In a robotic mower's cutter, this part joins the motor's shaft to the plastic blade disc and carries a free-turning skid plate below. Heights count from the disc's top face. The disc is 3 mm thick, with a 14.2 mm bore and three holes for M4 screws on a 32 mm circle. The shaft, 8 mm with a 13 mm long flat that leaves 7 mm, ends at +2 and has an M4 thread in its end. A fixed guard lies at +12.9, with a 24 mm hole, and a shaft seal at +17. The skid plate's 6000 bearing (10 x 26 x 8) sits from -20 to -12. Torque peaks at 0.4 N m at 2,800 rpm, and a hump may push the plate up with 40 N, 108 mm off the axis. Build 20,000 a year for wet grass.

Shaft, disc and bearing must run true to each other at 2,800 rpm, so I cut all their seats on one piece of 6061-T6: the disc's and the bearing's are turned, and the shaft's D-shaped bore is milled. Aluminium also takes the M4 threads directly.

A flange, 44 mm across and 6 mm thick, backs the disc and holds its three tapped holes. A 14 mm spigot centres the disc. Above, a 22 mm boss passes the guard's hole with 1 mm all round and gives the D-shaped bore 12 mm of length on the shaft.

Below, a 10 mm seat takes the bearing. It ends 0.3 mm short of the ring's face, so a washer clamps the ring and not the hub. A 4.5 mm hole lets one long screw hold everything to the shaft. The seat is the weakest section: 40 × 108 / 94 mm³ = 46 MPa, far below the alloy's yield of about 275 MPa. But the hub turns under this load, so the stress reverses with each turn, and the measure is the alloy's fatigue strength of about 97 MPa. The sharp corner at the bearing's shoulder raises the stress about 1.5 times, to 69 MPa, which leaves a factor of 1.4.

The model, in build123d:

```python
"""Disc hub. The disc's top face, from which the brief counts heights, is at z = 59."""

import math
from build123d import *

WALL = 3
DISC_Z = 56
SKID_Z = 39
HUB_PCD = 32
SHAFT_D, SHAFT_FLAT, SHAFT_END_Z, HUB_TOP_Z = 8, 7, 61, 73


def tan(degrees):
    return math.tan(math.radians(degrees))


def ring_of(radius, count, start=0, centre=(0, 0)):
    turns = [math.radians(start + 360 * k / count) for k in range(count)]
    return [(centre[0] + radius * math.cos(t), centre[1] + radius * math.sin(t)) for t in turns]


def post(at, d, z0, z1, draft=0.6, plane=Plane.XY):
    """A round boss or core pin, d across at z0, that narrows toward z1."""
    foot = Plane(plane.from_local_coords((at[0], at[1], z0)), x_dir=plane.x_dir, z_dir=plane.z_dir * math.copysign(1, z1 - z0))
    height = abs(z1 - z0)
    return Solid.make_cone(d / 2, d / 2 - height * tan(draft), height, foot) if draft else Solid.make_cylinder(d / 2, height, foot)


def rod(at, d, z0, z1, plane=Plane.XY):
    return post(at, d, z0, z1, 0, plane)


def oblong(xs, ys, r, z=0, inset=0):
    with BuildSketch() as flat:
        with Locations((sum(xs) / 2, sum(ys) / 2)):
            width, length = abs(xs[1] - xs[0]) - 2 * inset, abs(ys[1] - ys[0]) - 2 * inset
            RectangleRounded(width, length, max(r - inset, 0.3)) if r else Rectangle(width, length)
    return flat.face().outer_wire().moved(Pos(0, 0, z))


def slab(xs, ys, z0, z1, r=0, draft=0, inset=0, plane=Plane.XY):
    """A block with corners of radius r that has these sizes at z0 and narrows toward z1."""
    foot = plane * oblong(xs, ys, r, z0, inset)
    if not draft:
        return Solid.extrude(Face(foot), plane.z_dir * (z1 - z0))
    return Solid.make_loft([foot, plane * oblong(xs, ys, r, z1, inset + abs(z1 - z0) * tan(draft))], ruled=True)


def turned(profile, at=(0, 0), plane=Plane.XY):
    """The solid that a closed profile of (radius, height) sweeps about an upright axis. A third number rounds that corner."""
    section = Face(Wire.make_polygon([(r, 0, z) for r, z, *corner in profile]))
    for r, z, radius in (point for point in profile if len(point) == 3):
        section = section.fillet_2d(radius, [section.vertices().sort_by_distance((r, 0, z))[0]])
    return plane * Solid.revolve(section, 360, Axis.Z).moved(Pos(*at[:2]))


HUB_SCREWS = ring_of(HUB_PCD / 2, 3, 90)
HUB_FLANGE = (44, DISC_Z + WALL, DISC_Z + WALL + 6)  # diameter, underside, top
HUB_STEPS = ((10, SKID_Z + 0.3, SKID_Z + 8), 14, 22)  # seat of the 6000 bearing with its ends; spigot; boss
HUB_BORE, HUB_D = 4.5, (SHAFT_D + 0.04, SHAFT_FLAT + 0.04)


def d_shape(d, flat, z0, z1):
    return rod((0, 0), d, z0, z1) & slab((-d, flat - d / 2), (-d, d), z0, z1)


d, under, top = HUB_FLANGE
(seat, end, shoulder), spigot, boss = HUB_STEPS
with BuildPart() as hub:
    add(turned([(0, end), (seat / 2 - 0.5, end), (seat / 2, end + 0.5), (seat / 2, shoulder), (spigot / 2, shoulder), (spigot / 2, under), (d / 2, under), (d / 2, top - 0.5), (d / 2 - 0.5, top),
                (boss / 2, top), (boss / 2, HUB_TOP_Z - 0.5), (boss / 2 - 0.5, HUB_TOP_Z), (0, HUB_TOP_Z)]))
    add([d_shape(*HUB_D, SHAFT_END_Z, HUB_TOP_Z), rod((0, 0), HUB_BORE, SKID_Z, HUB_TOP_Z), *[rod(at, 4, under, top) for at in HUB_SCREWS]], mode=Mode.SUBTRACT)

result = hub.part
```
